Please design the plate that a robot stands on. It closes a welded steel table frame and locates the robot's base.

Datum: the robot's vertical axis, x forward. The frame is of 63.5 mm square tube. Its outside runs from x = −460 to +700 and y = ±390, with cross tubes centred at x = −170 and +150. At its four corners the legs, upright tubes of the same size with a 3.175 mm wall, meet the plate with their open ends. The plate is joined to it for good, from outside.

The base has three M20 bolts on a 424 mm circle, the first on +x, with nuts below. Two 12 mm pins at (0, ±140) reach 12 mm into the plate.

In a crash the base twists about its axis with 8 kN m. Assume that the pins alone may have to take it. People work at the edges. Indoor use; 400 a year.

The crash twist sets the thickness. The pins stand 280 mm apart, so each takes 8 / 0.28 = 29 kN. Over 12 × 12 mm that is about 200 MPa, under the 235 MPa yield of S235. In a 10 mm plate it would be 240 MPa, so I use 12.7 mm.

The plate is laser-cut to 1,156 × 776 mm, centred 120 mm ahead of the robot's axis. The legs set that size. With 5 mm of tube left showing, the two outer walls of each leg, 3.175 mm thick, would lie wholly outside the plate's edge, and a slot of 1.8 mm would stay open into each leg. So the plate lies 1.2 mm on those walls and leaves 2 mm all round as a ledge for the weld. Along the level tubes that ledge is part of the tube's 6 mm round corner, which lies 1.5 mm below the plate's edge there; the weld fills the gap. The corners have a 4 mm radius, and the upper outline is bevelled by 0.4 mm for people's hands.

The bolt holes are 22 mm, since the pins do the locating. The two 12 mm pin holes are reamed after welding, because welding would pull finished holes out of place.

CAD program (build123d, mm):

```python
"""Table top."""

import math
from types import SimpleNamespace as Sizes
from build123d import *

CLEAR = {2: 2.4, 3: 3.4, 4: 4.5, 5: 5.5, 6: 6.6, 8: 9, 10: 11, 12: 13.5, 20: 22}
BREAK = 0.4  # off the cut edges that a hand meets, on pieces too large to tumble
CENTRE = [(0, 0)]


def polar(r, angle):
    return (r * math.cos(math.radians(angle)), r * math.sin(math.radians(angle)))


def ring(pcd, count, first=0):
    return [polar(pcd / 2, first + k * 360 / count) for k in range(count)]


def corners(x, y, about=(0, 0)):
    return [(about[0] + i * x, about[1] + j * y) for i, j in ((1, 1), (-1, 1), (-1, -1), (1, -1))]


TABLE = Sizes(w=780, front=-460, back=700, tube=63.5, wall=3.175, corner=6, top=12.7, inset=2, vent=5,  # the inset is less than the wall, so that the top lies on the legs
              h=850, low=100, bearers=(-170, 150), foot=130, foot_t=9.53, anchor=14, anchor_at=49)
BASE = Sizes(h=398, r=191, wall=10, floor=34, foot=30, ear=30, bolts=ring(424, 3), back=235, toe=6, half=88,
             pedestal=100, pedestal_wall=18, pedestal_blend=20, deck=20, deck_hole=74, dowels=[(0, 140), (0, -140)], dowel=12, pad=100, relief=0.5, roof=22, back_wall=14, taper=1.1)
UP = (Align.CENTER, Align.CENTER, Align.MIN)


def boss(plane, d, z0, z1, spots=CENTRE, mode=Mode.ADD, d1=None):
    """Round bosses on a seat, from z0 to z1."""
    with Locations(plane):
        with Locations(*[(x, y, z0) for x, y in spots]):
            if d1:
                Cone(d / 2, d1 / 2, z1 - z0, align=UP, mode=mode)
            else:
                Cylinder(d / 2, z1 - z0, align=UP, mode=mode)


def bore(plane, d, depth, spots=CENTRE, top=0, lead=0):
    """Holes down from a seat, with a lead-in if they take a fit."""
    boss(plane, d, top - depth, top, spots, Mode.SUBTRACT)
    if lead:
        boss(plane, d, top - lead, top, spots, Mode.SUBTRACT, d + 2 * lead)


def wraps(circles):
    """For a band round circles (x, y, r), given counter-clockwise: the angle at which it comes onto each, and how far it lies round it. A negative r presses on its back."""
    normals = [math.degrees(math.atan2(b[1] - a[1], b[0] - a[0]) - math.acos((a[2] - b[2]) / math.dist(a[:2], b[:2]))) for a, b in zip(circles, circles[1:] + circles[:1])]
    return [(normals[k - 1], (normals[k] - normals[k - 1]) % math.copysign(360, c[2])) for k, c in enumerate(circles)]


def inside_band(circles):
    """The face inside such a band."""
    on = lambda c, angle: Vector(c[0], c[1]) + Vector(*polar(c[2], angle))
    edges = []
    for c, after, (come, wrap) in zip(circles, circles[1:] + circles[:1], wraps(circles)):
        edges += [Edge.make_three_point_arc(on(c, come), on(c, come + wrap / 2), on(c, come + wrap)), Edge.make_line(on(c, come + wrap), on(after, come + wrap))]
    return Face(Wire(edges))


def oblong(w, h, r, at=(0, 0)):
    return inside_band([(x, y, r) for x, y in corners(w / 2 - r, h / 2 - r, at)])


def sheet(outline, t, *holes):
    """A flat piece with holes (d, spots)."""
    with BuildPart() as flat_piece:
        extrude(outline, t, (0, 0, 1))
        for d, spots in holes:
            bore(Plane.XY, d, t, spots, top=t)
    return flat_piece.part


def table_outline():
    return oblong(TABLE.back - TABLE.front - 2 * TABLE.inset, TABLE.w - 2 * TABLE.inset, 4, ((TABLE.back + TABLE.front) / 2, 0))


plate = sheet(table_outline(), TABLE.top, (CLEAR[20], BASE.bolts), (BASE.dowel, BASE.dowels))
below = False

with BuildPart() as broken:
    add(plate)
    for side in (-1, 0) if below else (-1,):
        chamfer(broken.faces().sort_by(Axis.Z)[side].outer_wire().edges(), BREAK)

result = broken.part
```
